Forty-eight of these sheets form the 24 mm rotor core of a ten-pole motor, which makes 192,000 a year. The core is bonded to a 17.9 mm shaft seat with a keyway 4 mm wide, its floor 7.7 mm from the axis, and it carries ten surface magnets of 28 mm inner radius that each span 30°, the first one centred on the keyway. Peak torque is 7.8 N m, speed reaches 2,300 rpm, and the rotor should be light so that it starts and stops quickly.

At 192,000 a year a progressive die pays. The sheet is 0.5 mm electrical steel with a bonding varnish, so the stack is baked into one piece.

A tab 3.9 mm wide reaches into the keyway. At peak it carries 7.8 / 0.009 = 870 N over 24 mm of stack, about 9 MPa in shear, even if the bond fails. Ten nibs on the 56 mm outside, 2.6 mm wide and 0.8 mm high, stand in the gaps between magnets and space them while the glue sets.

Five 10 mm holes take about 72 g out of the core. They lie under the centres of every second magnet, where the flux splits to both sides and least of it runs round the core. They leave 4.5 mm of steel outside and inside.

CAD program (FreeCAD, mm):

```python
"""Rotor lamination."""

import math
import FreeCAD as App
import Part
from FreeCAD import Vector

SHEET = 0.5
BOND = 0.1  # play of the tab across the keyway's width
POLES = 10
CORE_D = 56
CORE_SEAT, CORE_KEY_W, CORE_KEY_DEEP, CORE_HOLE_D, CORE_HOLE_AT = 18, 4, 1.3, 10, 18.5
NIB_W, NIB_H, TAB_W, TAB_H = 2.6, 0.8, CORE_KEY_W - BOND, CORE_KEY_DEEP - 0.15

ORIGIN, Z = Vector(0, 0, 0), Vector(0, 0, 1)


def polar(radius, angle):
    return radius * math.cos(math.radians(angle)), radius * math.sin(math.radians(angle))


def on_circle(diameter, angles):
    return [Vector(*polar(diameter / 2, a), 0) for a in angles]


def rotor_outline():
    """Ten nibs space the magnets."""
    # the disc's seam lies under the first nib
    disc = Part.makeCylinder(CORE_D / 2, SHEET).rotated(ORIGIN, Z, 180 / POLES)
    nib = Part.makeBox(2 * NIB_H, NIB_W, SHEET, Vector(CORE_D / 2 - NIB_H, -NIB_W / 2, 0))
    nibs = [nib.rotated(ORIGIN, Z, (i + 0.5) * 360 / POLES) for i in range(POLES)]
    return disc.multiFuse(nibs).removeSplitter()


def rotor_bore():
    """The seat on the shaft, with a tab for its keyway."""
    seat = Part.makeCylinder(CORE_SEAT / 2, SHEET)
    tab = Part.makeBox(2 * TAB_H, TAB_W, SHEET, Vector(CORE_SEAT / 2 - TAB_H, -TAB_W / 2, 0))
    return seat.cut(tab)


CORE_HOLES = on_circle(2 * CORE_HOLE_AT, range(36, 360, 72))

sheet = rotor_outline().cut(rotor_bore())
for at in CORE_HOLES:
    sheet = sheet.cut(Part.makeCylinder(CORE_HOLE_D / 2, SHEET, at))

result = sheet
Part.show(result)
```
